On a welding robot's elbow, a corrugated conduit ends and its leads fan out to plugs. They need a lid that lets the conduit in. Coordinates are x forward and z up on the elbow's flat side face; heights stand out from that face.
- Opening to close: x 146 to 246, z 138 to 258.
- M4 threads in the face at (204, 272.5), (168, 271.5), (258.5, 224), (258.5, 182), (204, 125.5) and (131, 220).
- Plugs and bracket stand 29 high inside, with leads looping over them.
- Conduit: 28 mm. Its fitting, 39 across corners and 30 long, starts at (144, 129), height 32. It points down and back, 52° below level, and 40° outward. A tongue of the bracket, 36 wide, carries it and fills the space below it.
- The conduit swings with the elbow and must not chafe.
- Weld spatter, dust, knocks. 300 a year.

Spatter and knocks rule out thin plastic, and the shape is a dome that runs into a slanted spout. So it is sand-cast in A356.

The dome rises 45 mm. With a 5 mm wall, that leaves about 40 mm inside, 11 mm over the plugs for the leads to loop. The spout follows the conduit down and back, and grows taller toward its mouth, because the conduit climbs outward at 40°. At the height of the fitting's hexagon it is about 40 mm wide inside. The hexagon's corners, 39 mm apart, would have less than 1 mm on each side, and a sand casting can vary by as much. So the fitting is tightened with two flats facing the spout's sides: 34 mm, with 3 mm free on each side. The mouth is cut at a slant.

The casting alone would leave the mouth open round the fitting, by about 10 mm over it and 3 mm at its sides. The spout also overhangs the elbow's face, and there a slot of 2 to 5 mm would be open along each edge of the bracket's tongue. Dust and spatter would reach the plugs. So silicone sponge is glued inside the spout before the cover is fitted, 15 mm thick over the fitting and tapering to 5 mm at its sides. It runs on down to the rim along both edges of the tongue, 5 mm thick at the mouth and 8 mm where the elbow's face begins, so that the cover squeezes it shut.

The rim is faced, with a land about 11 mm wide to seal on. The six screws bear on seats 10 mm above the face. Their pockets are milled open to the side, so a straight cutter and a driver both reach them. Tumbling takes the sharp edges off. The conduit stays clear of the mouth, because its fitting reaches 11 mm past the upper lip, and further past the rest.

The part in build123d (millimetres):

```python
"""Dome cover. x and z are as in the brief; the elbow's face is y = -132, and heights run toward -y."""

import math
from collections import namedtuple
from functools import cache
from build123d import *

LEAD_IN = 0.5
PITCH = {3: 0.5, 4: 0.7, 5: 0.8, 6: 1, 8: 1.25, 10: 1.5, 12: 1.75, 14: 2, 16: 2}
CLEAR = {3: 3.4, 4: 4.5, 5: 5.5, 6: 6.6, 8: 9, 10: 11, 12: 13.5, 14: 15.5, 16: 17.5}
WAYS = {"+X": (1, 0, 0), "-X": (-1, 0, 0), "+Y": (0, 1, 0), "-Y": (0, -1, 0), "+Z": (0, 0, 1), "-Z": (0, 0, -1)}
CUT, CENTRE = Mode.SUBTRACT, (0, 0)
Holes = namedtuple("Holes", "way face places d depth thread reamed blind fine", defaults=(0, False, False, 0))
Seat = namedtuple("Seat", "way floor height size places cored fit", defaults=((CENTRE,), 0, False))


def pitch_of(h):
    return h.fine or PITCH[h.d]


def point(axis, level, place=CENTRE):
    u, v = place
    return Vector({"X": (level, u, v), "Y": (u, level, v), "Z": (u, v, level)}[axis[-1]])


def across(axis, level):
    return {"X": Plane.YZ.offset(level), "Y": Plane.XZ.offset(-level), "Z": Plane.XY.offset(level)}[axis[-1]]


def facing(way, level, place=CENTRE, turn=0):
    """The place of a piece whose own z points along `way`."""
    return Plane(point(way, level, place), across(way, 0).x_dir, WAYS[way]).location * Rot(0, 0, turn)


def sign(way):
    return 1 if way[0] == "+" else -1


def rounded(u0, u1, v0, v1, r):
    return [(u1 - r, v0 + r, r), (u1 - r, v1 - r, r), (u0 + r, v1 - r, r), (u0 + r, v0 + r, r)]


def tangents(circles):
    """The outward normal of the line from each circle (u, v, r) to the next, anticlockwise; r < 0 is a hollow."""
    normals = []
    for (u, v, r), (u2, v2, r2) in zip(circles, circles[1:] + circles[:1]):
        a = math.atan2(v2 - v, u2 - u) - math.acos((r - r2) / math.hypot(u2 - u, v2 - v))
        normals.append(Vector(math.cos(a), math.sin(a)))
    return normals


def outline(circles, inset=0.0):
    """Arcs and tangent lines round these circles, drawn `inset` further in."""
    if len(circles) == 1:
        return Wire.make_circle(circles[0][2] - inset, Plane(circles[0][:2]))
    normals, arcs = tangents(circles), []
    for (u, v, r), a, b in zip(circles, normals[-1:] + normals, normals):
        turn = math.copysign(1, r)
        middle = Vector(b.Y - a.Y, a.X - b.X).normalized() * turn
        left = turn * max(turn * (r - inset), 1)
        centre = Vector(u, v) + middle * ((r - inset - left) / max(middle.dot(a), 0.2))
        arcs.append([centre + n * left for n in (a, middle, b)])
    return Wire([e for arc, after in zip(arcs, arcs[1:] + arcs[:1]) for e in (Edge.make_three_point_arc(*arc), Edge.make_line(arc[2], after[0]))])


def stack(axis, circles, rows, ruled=True):
    """A solid through one outline at several (level, inset)."""
    return Solid.make_loft([across(axis, level) * outline(circles, inset) for level, inset in rows], ruled)


def prism(axis, circles, a, b, inset=0.0):
    return Solid.extrude(across(axis, a) * Face(outline(circles, inset)), point(axis, b - a))


def turned(profile, axis="Z", place=CENTRE):
    """A profile of (diameter, level) revolved about an axis."""
    section = Face(Wire.make_polygon([(d / 2, 0, h) for d, h in profile]))
    return facing("+" + axis[-1], 0, place) * Solid.revolve(section, 360, Axis.Z)


def dome(rim, top, reach, inset=0.0):
    """Rows that round a cover from its rim over to its top, `reach` further in."""
    return [(rim + (top - rim) * math.sin(t), inset + reach * (1 - math.cos(t)) + abs(top - rim) * math.sin(t) * 0.04)
            for t in (math.radians(a) for a in (0, 14, 28, 42, 56, 70, 84))]


def cutter(f, place):
    if isinstance(f, Holes):
        core = f.d - pitch_of(f) if 0 < f.thread < f.depth else f.d
        step = [(f.d, -f.thread), (core, -f.thread)] if core < f.d else []
        return facing(f.way, f.face, place) * turned([(0, 0), (f.d, 0), *step, (core, -f.depth), (0, -f.depth)])
    if isinstance(f.size, list):
        return prism(f.way, f.size, f.floor, f.floor + sign(f.way) * f.height)
    mouth = [(f.size, f.height - LEAD_IN), (f.size + 2 * LEAD_IN, f.height)] if f.fit else [(f.size, f.height)]
    return facing(f.way, f.floor, place) * turned([(0, 0), (f.size, 0), *mouth, (0, f.height)])


def machine(*features, frame=Location()):
    """Takes seats and holes out of the part that is being built."""
    for f in features:
        add([frame * cutter(f, place) for place in f.places], mode=CUT)


DOME_Y, DOME_TOP = -132, -177
DOME_SIDE = [(210, 174, 54), (210, 224, 54), (172, 231, 46), (168, 164, 44)]
DOME_SCREWS = [(204, 272.5), (168, 271.5), (258.5, 224), (258.5, 182), (204, 125.5), (131, 220)]
JUNCTION_AT = (196, 196)
SPOUT_ANGLE = 52
JUNCTION = facing("-Y", DOME_Y, JUNCTION_AT, SPOUT_ANGLE)
RIM, COVER_WALL, COVER_STOCK, COVER_SEAT, NOTCH = 11, 5, 2, 10, 8.4  # the screws' pockets are milled open to the side


def cover_cuts(way, rim, top, screws, circles, margin=10):
    """The faced rim, and a notch and a hole for each M4 screw; `way` is the cover's outside."""
    back, edge = ("-" if way[0] == "+" else "+") + way[1], outline(circles)
    box = edge.bounding_box()

    def notch(screw):
        out = Vector(screw) + (edge.closest_points(Vector(screw))[0] - Vector(screw)).normalized() * 10
        return Seat(way, rim + sign(way) * COVER_SEAT, abs(top - rim) - COVER_SEAT, [(*screw, NOTCH / 2), (out.X, out.Y, NOTCH / 2)])
    return dict(rim=Seat(back, rim, COVER_STOCK + 1, rounded(box.min.X - margin, box.max.X + 10, box.min.Y - margin, box.max.Y + 10, 32)),
                **{f"notch_{k}": notch(screw) for k, screw in enumerate(screws)},
                screws=Holes(back, rim, screws, CLEAR[4], COVER_SEAT))


def shell(way, circles, rim, top, reach):
    """Outside and room of a domed cover, with stock on its rim."""
    s = sign(way)
    return (stack(way, circles, dome(rim - s * COVER_STOCK, top, reach), False),
            stack(way, circles, dome(rim - s * (COVER_STOCK + 1), top - s * COVER_WALL, reach - RIM + COVER_WALL / 2, RIM), False))


SPOUT_ROWS = [(-15, 41, 40), (-50, 35, 52), (-85, 28, 67), (-135, 26, 80)]  # along the spout, half width, height
SPOUT_MOUTH, MOUTH_LEAN = -112, 25  # silicone sponge, glued inside, closes the mouth round the conduit's fitting
DOME_CUTS = cover_cuts("-Y", DOME_Y, DOME_TOP, DOME_SCREWS, DOME_SIDE, 60)


def spout_block(inset=0.0, past=0.0):
    """The spout, run on past its mouth."""
    def arch(u, half, top):
        return Plane.YZ.offset(u) * outline([(half - 2, -16, 2), (0, top - half + 3, half - 3), (2 - half, -16, 2)], inset)
    solid = Solid.make_loft([arch(*row) for row in SPOUT_ROWS]).split(Plane.XY.offset(-COVER_STOCK - past))
    return JUNCTION * solid.split(Plane((SPOUT_ROWS[-1][0] + 1, 0, 0), z_dir=(1, 0, -0.06)))


def dome_shell():
    return shell("-Y", DOME_SIDE, DOME_Y, DOME_TOP, 37)


@cache
def dome_casting():
    outside, room = dome_shell()
    with BuildPart() as cover:
        add(spout_block())
        split(bisect_by=Plane(JUNCTION * Pos(SPOUT_MOUTH, 0, 0) * Rot(0, MOUTH_LEAN - 90, 0)), keep=Keep.BOTTOM)
        add(outside)
        add([room, spout_block(COVER_WALL, 2)], mode=CUT)
    return cover.part


def make_cover(cuts, casting, *rooms):
    with BuildPart() as cover:
        add(casting)
        for room in rooms:
            add(room, mode=CUT)
        machine(*cuts.values())
    return cover.part


result = make_cover(DOME_CUTS, dome_casting())
```
